Design the air cylinder that opens a small vacuum valve; a spring shuts it. 40 a year.

Datum: the joint face on the valve's body, z along the stem. The body is 48 mm square with four M4 threads on a 36 mm square; long screws come down through a flat cover on your far end, vented by a 7 mm hole. A 5.96 mm stem passes through the middle to a piston 34.9 mm across and 8 mm thick, with its own O-ring. Shut, the piston's underside is at z = 12; it rises 12 mm until the cover stops it. The spring, 19.5 mm outside, pushes back at z = 3, with up to 230 N when open. Air on the bellows below adds about 50 N.

Supply is 5.5 bar by an M5 fitting on one side. The space round the spring breathes as the bellows moves, and must stay at room pressure even if the stem's seal leaks.

A 35 mm bore fits the piston and gives 0.55 × (962 − 28) = 514 N, against 280 N needed, so the valve still opens on weak air.

The cylinder is milled from a 48 mm square block of aluminium 6061, anodised so the O-ring runs on a hard surface. The square matches the body, and its corners hold the four 4.5 mm screw holes outside the bore. The wall is 6.5 mm at the flats, and 5.7 mm between bore and screw holes.

Heights follow from the piston: 12 to its underside, 12 of travel and 8 of thickness make 32 mm. The bore's floor is at z = 10, so 2 mm stay open under the shut piston, where the air port enters.

Below that floor lies a 7 mm web with a 6.1 mm hole for the stem and a groove for a 1.5 mm O-ring. Under the web, a recess 20.5 mm wide and 3 mm deep centres the spring. A 2 mm hole leads from it to the outside, so the bellows can breathe and a leaking stem seal blows to the room.

A sharp mouth would cut the piston's O-ring, which stands 0.5 mm proud of the bore all round as it goes in. So the bore's mouth has a smooth chamfer 0.7 mm wide and 1.5 mm deep; even with the valve open, the ring stays below it. At the mouth the wall is still 5.8 mm at the flats, and 5 mm to the screw holes.

The model, in build123d:

```python
"""Valve cylinder."""

from functools import cache
from math import radians, sin, tan
from build123d import *

UP = (0, 0, 1)
RIGHT = (1, 0, 0)
FRONT = (0, -1, 0)
CUT = Mode.SUBTRACT
CLEAR = {3: 3.4, 4: 4.5, 5: 5.5, 6: 6.6, 8: 9, 10: 11, 12: 13.5, 16: 17.5}
STEM_D = 6
VALVE_W = 48
VALVE_ZS = (-24, 26)
VALVE_COVER_Z = 58
VALVE_AIR_Z = 37
VALVE_SCREWS = 36
POPPET_LIFT = 12
SEAT_Z = -14
POPPET_T = 6
BELLOWS_FLANGE = (44, 4)
VALVE_BORE, VALVE_PISTON_H, VALVE_SEAL_Z, SPRING_SEAT = 35, 8, 32.5, 3
VALVE_PISTON_Z = VALVE_COVER_Z - POPPET_LIFT - VALVE_PISTON_H
VALVE_LEAD_IN = (0.7, 1.5)  # chamfer at the bore's mouth: width, depth
BELLOWS = (20.5, 30, VALVE_ZS[1] - BELLOWS_FLANGE[1] - SEAT_Z - POPPET_T)  # inside, outside, fitted length


def at(x=0, y=0, z=0, way=UP, turn=0):
    """A place whose z points along way and, where way is level, whose y points up; then turned about its z."""
    across = Vector(UP).cross(Vector(way))
    return Location(Plane((x, y, z), x_dir=across if across.length > 1e-9 else RIGHT, z_dir=way)) * Rot(0, 0, turn)


def grid(xs, ys, zs):
    return [(x, y, z) for x in xs for y in ys for z in zs]


def span(size, middle=0):
    return (middle - size / 2, middle + size / 2)


def oblong(xs, ys, r=0):
    return [(xs[0], ys[0], r), (xs[1], ys[0], r), (xs[1], ys[1], r), (xs[0], ys[1], r)]


def outline(corners):
    """A sketch through corners (x, y) or (x, y, radius)."""
    stations = []
    for k, corner in enumerate(corners):
        here, r = Vector(corner[:2]), corner[2] if len(corner) > 2 else 0
        back, on = ((Vector(other[:2]) - here).normalized() for other in (corners[k - 1], corners[(k + 1) % len(corners)]))
        half = radians(back.get_angle(on)) / 2
        stations.append([here + back * (r / tan(half)), here + (back + on).normalized() * (r / sin(half) - r), here + on * (r / tan(half))] if r else [here])
    with BuildSketch() as sketch:
        with BuildLine():
            for before, station in zip(stations[-1:] + stations, stations):
                if (station[0] - before[-1]).length > 1e-6:
                    Line(before[-1], station[0])
                if len(station) == 3:
                    ThreePointArc(*station)
        make_face()
    return sketch.sketch


def prism(corners, depth, place=Location(), mode=Mode.ADD):
    extrude(place * outline(corners), amount=depth, dir=Plane(place).z_dir, mode=mode)


def block(xs, ys, zs, mode=Mode.ADD, r=0):
    prism(oblong(xs, ys, r), abs(zs[1] - zs[0]), Pos(0, 0, min(zs)), mode)


def rod(d, starts, length, way=UP, mode=Mode.ADD):
    with Locations(*[at(*start, way) for start in (starts if isinstance(starts, list) else [starts])]):
        Cylinder(d / 2, length, align=(Align.CENTER, Align.CENTER, Align.MIN), mode=mode)


def drill(d, starts, depth, way=UP):
    rod(d, starts, depth, way, CUT)


def shaft_seal_grooves(d, cord, zs, squeeze=0.15):
    for z in zs:
        drill(d + 2 * (1 - squeeze) * cord, (0, 0, z - 0.65 * cord), 1.3 * cord)


def valve_screws(z):
    return grid(span(VALVE_SCREWS), span(VALVE_SCREWS), [z])


@cache
def make_valve_cylinder():
    """Air under the piston opens the valve against its spring. The joint face lies at z = 26, so heights here are 26 more than in the brief."""
    low = VALVE_ZS[1]
    with BuildPart() as piece:
        block(span(VALVE_W), span(VALVE_W), (low, VALVE_COVER_Z), r=5)
        drill(VALVE_BORE, (0, 0, VALVE_PISTON_Z - 2), VALVE_W)
        with Locations((0, 0, VALVE_COVER_Z - VALVE_LEAD_IN[1])):  # leads the piston's O-ring in
            Cone(VALVE_BORE / 2, VALVE_BORE / 2 + VALVE_LEAD_IN[0], VALVE_LEAD_IN[1], align=(Align.CENTER, Align.CENTER, Align.MIN), mode=CUT)
        drill(STEM_D + 0.1, (0, 0, low), VALVE_W)
        drill(BELLOWS[0], (0, 0, low), SPRING_SEAT)
        shaft_seal_grooves(STEM_D, 1.5, [VALVE_SEAL_Z])
        drill(2, (0, 0, low + 1.9), VALVE_W / 2, FRONT)  # vents the bellows
        drill(5, (0, VALVE_W / 2, VALVE_AIR_Z), 10, FRONT)
        drill(CLEAR[4], valve_screws(low), VALVE_W)
    return piece.part


result = make_valve_cylinder()
```
